Each arm of a bicycle's cantilever brake swings on a fixed pivot. This part is that pivot.

Datum: the outer face of the base plate it stands on.

- Base plate: 2 mm thick, with a hole of 6.0 mm.
- Brake arm: bored for an 8 mm stud, so the bearing surface must be 7.94 to 8.00 mm in diameter and 16.4 to 16.6 mm long.
- The arm's return spring needs at least 5 mm between plate and arm.
- An M6 screw in the outer end keeps the arm on; it reaches up to 12 mm in.
- Load: 500 N across the pivot, at worst near its outer end.
- The arm must still swing freely after the frame is painted, in rain and mud.
- Four to a set: 40,000 a year.

Forty thousand stepped pins a year suit cold heading, followed by drilling and tapping. Three diameters do three jobs.

A pin of 5.8, 2 mm long, fills the plate's hole with 0.1 mm a side for brass. A neck of 10 mm sits on the plate, carries the bending into it and holds the arm 5.5 mm off for the spring. The stud is 7.96 in diameter and 16.5 long, inside both tolerances, and is masked when the rest is painted. That leaves it bare steel, which without grease rusts in the rain and can seize the arm. So I have it greased as soon as the mask comes off, and again whenever an arm is fitted.

The M6 thread makes the stud a thin tube with about 1 mm of wall. It is 14 mm deep, in a hole of 17 that gives the tap room. With 500 N at the very end, the bottom of the thread sees 500 x 14 / 33.5 = 209 MPa. I use 42CrMo4, which leaves a wide margin for a knock in a fall.

CAD program (FreeCAD, mm):

```python
"""Brake post."""

import FreeCAD as App
import Part
from FreeCAD import Vector

POST_D, POST_L, POST_NECK_D, POST_NECK_L, POST_PIN_D = 7.96, 16.5, 10, 5.5, 5.8  # cantilever brake post, M6; its stud is kept free of paint, and greased
BASE_T = 2

POST_THREAD_L, POST_HOLE_L = 14, 17


def rounded_cylinder(d, length, z):
    body = Part.makeCylinder(d / 2, length, Vector(0, 0, z))
    top = [e for e in body.Edges if e.CenterOfMass.z > z + length - 0.01]
    return body.makeFillet(0.3, top)


top_z = POST_NECK_L + POST_L

neck = rounded_cylinder(POST_NECK_D, POST_NECK_L, 0)
post = rounded_cylinder(POST_D, POST_L, POST_NECK_L)
pin = Part.makeCylinder(POST_PIN_D / 2, BASE_T, Vector(0, 0, -BASE_T))
thread = Part.makeCylinder(6 / 2, POST_THREAD_L, Vector(0, 0, top_z - POST_THREAD_L))
hole = Part.makeCylinder(5 / 2, POST_HOLE_L, Vector(0, 0, top_z - POST_HOLE_L))

result = neck.fuse(post).fuse(pin).cut(thread).cut(hole).removeSplitter()
Part.show(result)
```
